A swinging CT arm turns on a thick flame-cut steel mount, and the mount's front stays in view beside the pivot. Please design something to dress that surface.

Take the pivot axis as datum. The mount's flat front reaches 410 mm from it toward the machine's middle and 150 mm above it; that upper corner is rounded with 90 mm. The arm's reducer is bolted to the same face and covers a radius of 95 mm. The top of a plastic floor cover meets the mount 157 mm or more below the pivot.

The arm's flat back sweeps past only 4 mm in front of the mount, so nothing may stand up into its way. The surface is wiped with hospital disinfectant and carries no load. One per machine, 30 a year.

With 4 mm between mount and arm, a formed cover or a raised screw head is out. A flat 2 mm sheet leaves 2 mm of running clearance, and glue holds it without heads.

I take aluminium 5052, laser cut and painted like the mount. It is stiff enough to stay flat on the bond and needs no tool at this volume.

The sheet is 304 mm wide and 279 mm high. It starts 100 mm from the pivot, which leaves 5 mm to the reducer's seat, and ends 6 mm inside the mount's edges, so a small error in placing it does not show as an overhang. Its large corner has 84 mm radius and therefore runs parallel to the mount's 90 mm. The lower edge lies 135 mm below the pivot, clear of the floor cover. The other corners are rounded with 4 mm. A window of 150 × 60 mm with 20 mm corners is cut through it.

The model, in CadQuery:

```python
"""Mount facing.

x runs outward from the machine's middle and y up from the floor, so the pivot axis stands at x = 970, y = 660.
z = 0 is the face toward the arm; the face at z = 2 is glued to the mount.
"""

import cadquery as cq

APRON_T = 2
SWING_Z = 660
MOUNT_R = 150
MOUNT_FOOT = (560, 780)
MOUNT_RECESS_AT, MOUNT_RECESS, MOUNT_FACING_FROM = (765, 670), (150, 60), (870, 525)

(outer, low), inner, top = MOUNT_FACING_FROM, MOUNT_FOOT[0] + 6, SWING_Z + MOUNT_R - 6

recess = (
    cq.Workplane("XY")
    .center(*MOUNT_RECESS_AT)
    .rect(*MOUNT_RECESS)
    .extrude(APRON_T)
    .edges("|Z")
    .fillet(20)
)

facing = (
    cq.Workplane("XY")
    .box(outer - inner, top - low, APRON_T, centered=False)
    .translate((inner, low, 0))
    .edges("|Z and <X and >Y")
    .fillet(84)
    .edges("|Z and (>X or <Y)")
    .fillet(4)
    .cut(recess)
)

result = facing
```
